- Frees a transceiver plug from its cage when a handle behind it is pulled. Lengths run back from the cage's stop face, heights up from the heat sink face.
- Cage flaps, one each side, drop 1.1 mm into the plug behind shoulders at 29.6; lift them to within 0.1 of its sides, 18.35 apart.
- Housing: side grooves 0.5 deep, from 1.65 to 6.85 high, open at the rear (67.8). Pockets 1.6 deep from 44.3 to 29.6, then a slot 2.0 high, centred at 4.25, on to 25.7.
- Stop slots above the grooves, from 51.2 to 55.3, 1.0 high.
- Tang slots above the pockets, from 31.1 to 36.6, 0.8 high, between 1.0 and 1.6 in from the sides; the lip outside them holds the arms in.
- Hook slots from 55.8 to 59.9, 2.5 deep from the sides, up to 7.05 high and open down to the springs.
- Behind 54 the housing's underside is 2.3 below the heat sink face; from 60.7 back it steps up by 0.5, with 45 degree flanks from 6.3 off centre out to the grooves' floors.
- Two return springs, 1.8 across, 7.05 off centre, 5.25 high, front ends at 57.2; 4.7 N each when pulled.
- Handle: moulded on behind 69; pull 90 N.
- 100,000 a year.

Two thin arms in 0.5 mm grooves point to strip: half-hard 304 stainless, 0.4 mm thick, from a progressive die. A bridge under the housing joins the arms, so both flaps lift together.

Each arm dips 1.1 mm to take its flap, then rises at 24 degrees through the slot. The crest stays just inside the housing's side. Past it the tip curls inward, so that it can't stub on the cage. A small tang on the arm's top edge gives the housing a place to hold the arm in.

Ears 1.6 mm long in the 4.1 mm slots set the stroke at 2.5 mm. Hooks 1.2 mm wide reach inward and down across the springs' ends, with reliefs beside them for bending.

Two 1.6 mm holes in each tail key the handle. They leave 3.4 x 0.4 mm of steel, so 45 N an arm gives 33 MPa.

The part in FreeCAD (millimetres):

```python
"""Latch slider."""

import math

import FreeCAD as App
import Part
from FreeCAD import Vector

WIDTH, HEIGHT, LENGTH = 18.35, 8.5, 72
SIDE, AXIS = WIDTH / 2, HEIGHT / 2
TIP = 4.2
LATCH = -29.6
REAR = TIP - LENGTH
FIT = 0.05
PLAY = 0.1
HUMP, FLANK = -2.3, 2.6  # the housing's underside behind 54, and the width of the bridge's sloping flanks
DECK = 6.25
STRIP = 0.4
BEND_R = 0.4
BRIDGE_R = 0.6
ARM_H, ARM_END, FINGER_H, TAIL_END, TAIL_SET = 5, LATCH - 0.4, 1.5, -77, 0.55
ARM_Y = SIDE - STRIP / 2
ARM_LOW, ARM_TOP = AXIS - ARM_H / 2, AXIS + ARM_H / 2
VALLEY_X, VALLEY, RAMP_X, RAMP_L = -36.5, 1.1, LATCH + PLAY, 2.6
CURL_L, CURL = 1, 0.6  # past the crest the finger turns inward, and leads into the cage
FINGER_END = RAMP_X + RAMP_L + CURL_L
TANG_X, TANG_L, TANG_H = -31.4, 2.4, 0.8  # it runs behind a lip of the housing, which keeps the arm in its groove
BRIDGE_X, BRIDGE_Z = -60.8, HUMP + STRIP / 2
EAR_X, EAR_L, EAR_H = -51.2, 1.6, 1
HOOK_X, HOOK_W, RELIEF_W, RELIEF_Z = -56, 1.2, 0.6, 5.7
KEY_HOLE, KEY_HOLES = 1.6, (-72, -75)  # the handle is moulded through these
ARM_PATH = [(TAIL_END, ARM_Y - TAIL_SET), (REAR - 1.5, ARM_Y - TAIL_SET), (REAR - 0.5, ARM_Y), (VALLEY_X, ARM_Y),
            (VALLEY_X + 2, ARM_Y - VALLEY), (RAMP_X, ARM_Y - VALLEY), (RAMP_X + RAMP_L, ARM_Y + FIT), (FINGER_END, ARM_Y - CURL)]
BRIDGE_PATH = [(0, BRIDGE_Z), (ARM_Y - FLANK, BRIDGE_Z), (ARM_Y, BRIDGE_Z + FLANK), (ARM_Y, ARM_LOW)]
SPRING_D = 1.8
SPRING_Y = 7.05
SPRING_Z = DECK - SPRING_D / 2 - PLAY
HOOK_PATH = [(ARM_Y, RELIEF_Z), (ARM_Y, ARM_TOP), (SPRING_Y, ARM_TOP), (SPRING_Y, SPRING_Z - SPRING_D / 2 + FIT)]


def strip(points, normal, thickness, radius):
    """The section of a strip that is bent along its middle line."""
    along = [(b - a).normalize() for a, b in zip(points, points[1:])]
    across = [normal.cross(d) * (thickness / 2) for d in along]

    # each bend: where it starts and ends on the middle line, and the way to the strip's side there,
    # then its centre and the way from there to the corner
    bends = []
    for i, corner in enumerate(points[1:-1]):
        half = along[i].getAngle(along[i + 1]) / 2
        reach = (radius + thickness / 2) * math.tan(half)
        outward = (along[i] - along[i + 1]).normalize()
        centre = corner - outward * ((radius + thickness / 2) / math.cos(half))
        bends.append((corner - along[i] * reach, across[i], corner + along[i + 1] * reach, across[i + 1], centre, outward))

    def long_side(sign):
        edges = []
        last = points[0] + across[0] * sign
        for start, start_side, end, end_side, centre, outward in bends:
            a, b = start + start_side * sign, end + end_side * sign
            middle = centre + outward * a.distanceToPoint(centre)
            edges += [Part.LineSegment(last, a).toShape(), Part.Arc(a, middle, b).toShape()]
            last = b
        edges.append(Part.LineSegment(last, points[-1] + across[-1] * sign).toShape())
        return edges

    first_end = Part.LineSegment(points[0] - across[0], points[0] + across[0]).toShape()
    last_end = Part.LineSegment(points[-1] + across[-1], points[-1] - across[-1]).toShape()
    return Part.Face(Part.Wire(long_side(1) + [last_end] + long_side(-1)[::-1] + [first_end]))


def arm_outline():
    """One arm from the side: tail, the hook's reliefs, stop ear, tang and finger."""
    hook, ear, tang = (HOOK_X - HOOK_W - RELIEF_W, HOOK_X + RELIEF_W), (EAR_X - EAR_L, EAR_X), (TANG_X - TANG_L, TANG_X)
    finger = FINGER_H / 2
    return [(TAIL_END, ARM_LOW), (TAIL_END, ARM_TOP),
            (hook[0], ARM_TOP), (hook[0], RELIEF_Z), (hook[1], RELIEF_Z), (hook[1], ARM_TOP),
            (ear[0], ARM_TOP), (ear[0], ARM_TOP + EAR_H), (ear[1], ARM_TOP + EAR_H), (ear[1], ARM_TOP),
            (tang[0], ARM_TOP), (tang[0], ARM_TOP + TANG_H), (tang[1], ARM_TOP + TANG_H), (tang[1], ARM_TOP),
            (ARM_END, ARM_TOP - 1), (ARM_END, AXIS + finger), (FINGER_END, AXIS + finger),
            (FINGER_END, AXIS - finger), (ARM_END, AXIS - finger), (ARM_END, ARM_LOW + 1), (TANG_X, ARM_LOW)]


outline = [Vector(x, 0, z) for x, z in arm_outline()]
side = Part.Face(Part.makePolygon(outline + outline[:1])).extrude(Vector(0, SIDE, 0))
side = side.makeFillet(STRIP / 2, [edge for edge in side.Edges if edge.BoundBox.YLength > SIDE / 2])
for x in KEY_HOLES:
    side = side.cut(Part.makeCylinder(KEY_HOLE / 2, SIDE, Vector(x, 0, AXIS), Vector(0, 1, 0)))

arm = strip([Vector(x, y, 0) for x, y in ARM_PATH], Vector(0, 0, 1), STRIP, BEND_R).extrude(Vector(0, 0, HEIGHT))
arm = arm.common(side)
hook = strip([Vector(HOOK_X, y, z) for y, z in HOOK_PATH], Vector(1, 0, 0), STRIP, BEND_R).extrude(Vector(-HOOK_W, 0, 0))
bridge = strip([Vector(REAR, y, z) for y, z in BRIDGE_PATH], Vector(1, 0, 0), STRIP, BRIDGE_R).extrude(Vector(BRIDGE_X - REAR, 0, 0))

half = arm.fuse(hook).fuse(bridge).removeSplitter()
result = half.fuse(half.mirror(Vector(0, 0, 0), Vector(0, 1, 0))).removeSplitter()
Part.show(result)
```
